To open the lid of a benchtop spin coater, the user takes a 100 mm long grip in one hand and lifts or presses it with up to 40 N, perhaps at its very end. The post joins this grip to the lid, a 4 mm plate with a rim radius of 324 mm, and must stay inside that rim, while the grip points radially outward from it over the deck; the grip is 16 across at its root with an M8 thread, and 23 at its end; the deck lies 8 below the lid's top, and fingers need 35 between deck and grip. Resist and solvents get on it and it is wiped every day; one per machine makes 40 a year.

Finger room sets the height. The grip's axis lies 39 above the lid, so 39 + 8 - 11.5 = 35.5 mm are left under its thick end.

The post is milled from 304 bar, which stands the solvents and daily wiping without a coat. It is 22 wide, a little more than the grip's root, and its top is rounded about the grip's axis. An M8 thread 15 deep in the outer face takes the grip's stud. That face stands 2.5 inside the lid's rim.

The foot is 25 long in the direction of the grip, because lifting at the far end tips the post about its inner edge: 40 × 125 = 5000 N mm. Two M4 screws from under the lid, 14 apart along that line, hold it down. The outer one, 19.5 from that edge, takes at most 5000 / 19.5 = 256 N, which is little for an M4.

CAD program (CadQuery, mm):

```python
"""Handle post."""

import math
import cadquery as cq

PITCH = {3: 0.5, 4: 0.7, 5: 0.8, 6: 1, 8: 1.25, 10: 1.5, 12: 1, 14: 1}
DRILL_ANGLE = 140
LID_Z = 368
LID_T = 4
LID_TOP = LID_Z + LID_T
POST_W = 22
POST_L = 25
POST_SCREW = 7
HANDLE_Z = 411


def drill_point(d):
    return d / 2 / math.tan(math.radians(DRILL_ANGLE / 2))


def core_size(d):
    return round(d - PITCH[d], 1)


def tap(d, depth):
    """Blind threads, drilled three pitches deeper."""
    core = core_size(d)
    core_depth = depth + 3 * PITCH[d]
    return (
        cq.Workplane("XZ")
        .polyline([
            (0, 0),
            (d / 2, 0),
            (d / 2, depth),
            (core / 2, depth),
            (core / 2, core_depth),
            (0, core_depth + drill_point(core)),
        ])
        .close()
        .revolve(360, (0, 0), (0, 1))
    )


height = HANDLE_Z - LID_TOP
part = (
    cq.Workplane("XZ")
    .moveTo(-POST_W / 2, 0)
    .lineTo(POST_W / 2, 0)
    .lineTo(POST_W / 2, height)
    .threePointArc((0, height + POST_W / 2), (-POST_W / 2, height))
    .close()
    .extrude(POST_L / 2, both=True)
)
part = part.cut(
    tap(8, 15).rotate((0, 0, 0), (1, 0, 0), -90).translate((0, -POST_L / 2, height))
)
for s in (-1, 1):
    part = part.cut(tap(4, 10).translate((0, s * POST_SCREW, 0)))

result = part
```
